- Closes the lower end of an upright motor case, and carries a slip ring and the motor's drive board under it. Origin on the motor axis at the case's end face, z up.
- Case: 72 mm outside, 60 bore, four M3 threads on a 66 mm circle at 45°, 135°, 225° and 315°. Windings end at z = 3.5.
- The 12 mm motor shaft turns and ends at z = -1.
- Slip ring: 33 mm flange with three holes on a 25 mm circle, hung centrally below.
- Drive board: 44 x 44 mm, four M3 holes on a 37 mm square, on 5 mm spacers.
- Motor leads come out through a silicone bush, 7 mm outside.
- Four 20 mm square legs stand at x, y = ±58.
- Only the weight of these parts acts. 10 a year.

One flat piece can do all three jobs, so it is laser-cut from 6 mm 6061, then drilled and tapped. The thickness comes from the threads: slip ring and board both screw straight into the plate, with no nuts inside the motor.

A 72 mm disc matches the case. The board would not fit beside the slip ring on that disc, so an ear 48 mm wide runs out to x = 86 and carries the board centred at x = 62. The ear's edge is at y = 24 and the legs begin at y = 48, so it passes between them. There is a 34 mm window behind the board.

The centre hole is 13 mm, half a millimetre clear of the shaft all round. The leads leave at x = 25, between slip ring and board, through a 6.5 mm hole that squeezes the 7 mm bush.

CAD program (CadQuery, mm):

```python
"""Slip ring plate. Closes the yaw motor's case, and carries the yaw slip ring and drive board.

Here z = 0 is the plate's underside, 6 mm below the case's end face.
"""

import math
import cadquery as cq

BAR = 6
CLEAR = {2.5: 2.9, 3: 3.4, 4: 4.5, 5: 5.5, 6: 6.6}  # clearance holes
YAW_CASE_D = 72
YAW_LID_PCD, YAW_LEAD_AT, SPINDLE_WAY = 66, (25, 0), 13  # this plate's screws and openings
YAW_BOARD_X, PLATE_EAR, PLATE_R, PLATE_WINDOW = 62, 48, 5, 34  # the yaw drive board's place, and the ear that carries it
RING_16 = dict(flange=33, body=16, long=24, pcd=25, stub=5, reach=11, sleeve=7)  # capsule slip ring of yaw and pitch
LEAD_HOLE = 6.5
DRIVE_HOLES = 37


def polar(radius, *angles):
    return [(radius * math.cos(math.radians(a)), radius * math.sin(math.radians(a))) for a in angles]


YAW_LID_HOLES = polar(YAW_LID_PCD / 2, 45, 135, 225, 315)
RING_16_HOLES = polar(RING_16["pcd"] / 2, 0, 120, 240)
BOARD_HOLES = polar(DRIVE_HOLES / math.sqrt(2), 45, 135, 225, 315)

ear = cq.Workplane("XY").box(YAW_BOARD_X + PLATE_EAR / 2, PLATE_EAR, BAR, centered=(False, True, False))

plate = (
    cq.Workplane("XY")
    .circle(YAW_CASE_D / 2)
    .extrude(BAR)
    .union(ear)
    .edges("|Z")
    .fillet(PLATE_R)
    .faces(">Z")
    .workplane(origin=(0, 0, 0))
    .pushPoints([(0, 0)])
    .hole(SPINDLE_WAY)
    .pushPoints([(YAW_BOARD_X, 0)])
    .hole(PLATE_WINDOW)
    .pushPoints(YAW_LID_HOLES)
    .hole(CLEAR[3])
    .pushPoints([YAW_LEAD_AT])
    .hole(LEAD_HOLE)
    .pushPoints(RING_16_HOLES + [(YAW_BOARD_X + x, y) for x, y in BOARD_HOLES])
    .hole(3)
)

result = plate
```
